At two diagonally opposite corners of an outdoor transformer, this bracket ties a steel skid to an M12 stud that stands 90 mm out of the slab; that makes 1,000 a year. Taking the stud's axis at slab level as datum, and looking down with the skid to the right and the tank's centre line toward you, the skid's top is 53 mm up and flat from 87 mm to the right onward, and the tank's underside is at least 160 mm up. The skid carries the weight, so allow 1 kN up or down at the stud for nut and handling, let the tank drop over studs that are up to 2 mm out of place, leave room for washer and nut, and expect bare hands on the edges.

Between skid and stud lie 87 mm with nothing underneath, so this is a short cantilever. A flat strip 52 x 4 would see 87,000 / 139 = 626 MPa at 1 kN and yield. Folding up a second leg of 52 raises the section modulus to about 2,800 mm³ and brings the bending stress down to some 30 to 40 MPa.

The angle is 146 long, so 31 mm of it lies on the skid's flat top for welding. Its upright leg is on the tank's side, which leaves the nut open from outside. The 16 mm hole gives an M12 stud 2 mm of play all round. With the foot's top 57 above the slab, 33 mm of stud remain for washer and nut.

The foot hangs 53 mm above the slab, so the nut must not be tightened against it: 40 Nm would pull with about 40,000 / (0.2 x 12) = 16,700 N and bend the angle, and 1 kN allows only 2.4 Nm. Run the nut down by hand until it touches, hold it with a spanner and lock it with a second M12 nut; washer and two nuts take 2.5 + 2 x 10.8 = 24.1 mm of the 33.

S235, cut by laser and bent once, suits 1,000 a year without a tool and welds to the skid. Tumbling takes the sharpness off the edges before welding and painting.

The part in build123d (millimetres):

```python
"""Left bracket.

Seen as in the brief, x runs to the right, y away from you and z up. The origin lies 45 to the right of the stud's axis,
26 toward you and 53 above the slab: at mid-length, on the foot's underside and the upright leg's outer face.
"""

from itertools import pairwise
from build123d import *

BRACKET_X, BRACKET_Y, BRACKET_L, BRACKET_LEG, BRACKET_T = 455, 242, 146, 52, 4  # X and Y, here and for the anchor, are distances from the tank's centre lines
BRACKET_FOLD = [(0, BRACKET_LEG), (0, 0), (BRACKET_LEG, 0)]
ANCHOR_X, ANCHOR_Y, ANCHOR_D = 500, 268, 16


def outline(corners, plane=Plane.XZ):
    with BuildSketch(plane) as sketch:
        Polygon(*[corner[:2] for corner in corners], align=None)
        for u, v, *radius in corners:
            if radius:
                fillet(sketch.vertices().sort_by_distance((u, v, 0))[0], radius[0])
    return sketch.sketch


def folded(path, thickness, radius, plane):
    """The section of a sheet that lies to the left of path, bent to this inside radius."""
    ways = [(Vector(b) - Vector(a)).normalized() for a, b in pairwise(path)]
    near, far = [], []
    for point, before, after in zip(path, ways[:1] + ways, ways + ways[-1:]):
        across = Vector(point) + (before + after).rotate(Axis.Z, 90) * thickness / (1 + before.dot(after))
        turn = before.cross(after).Z
        bent = abs(turn) > 1e-6
        near.append((*point, *[radius + thickness * (turn > 0)] * bent))
        far.append((across.X, across.Y, *[radius + thickness * (turn < 0)] * bent))
    return outline(near + far[::-1], plane)


def make_right_bracket():
    with BuildPart() as bracket:
        extrude(folded(BRACKET_FOLD, BRACKET_T, BRACKET_T, Plane.YZ), BRACKET_L / 2, both=True)
        with Locations((ANCHOR_X - BRACKET_X, ANCHOR_Y - BRACKET_Y)):
            Hole(ANCHOR_D / 2)
    return bracket.part


with BuildPart() as bracket:
    mirror(make_right_bracket(), Plane.YZ)

result = bracket.part
```
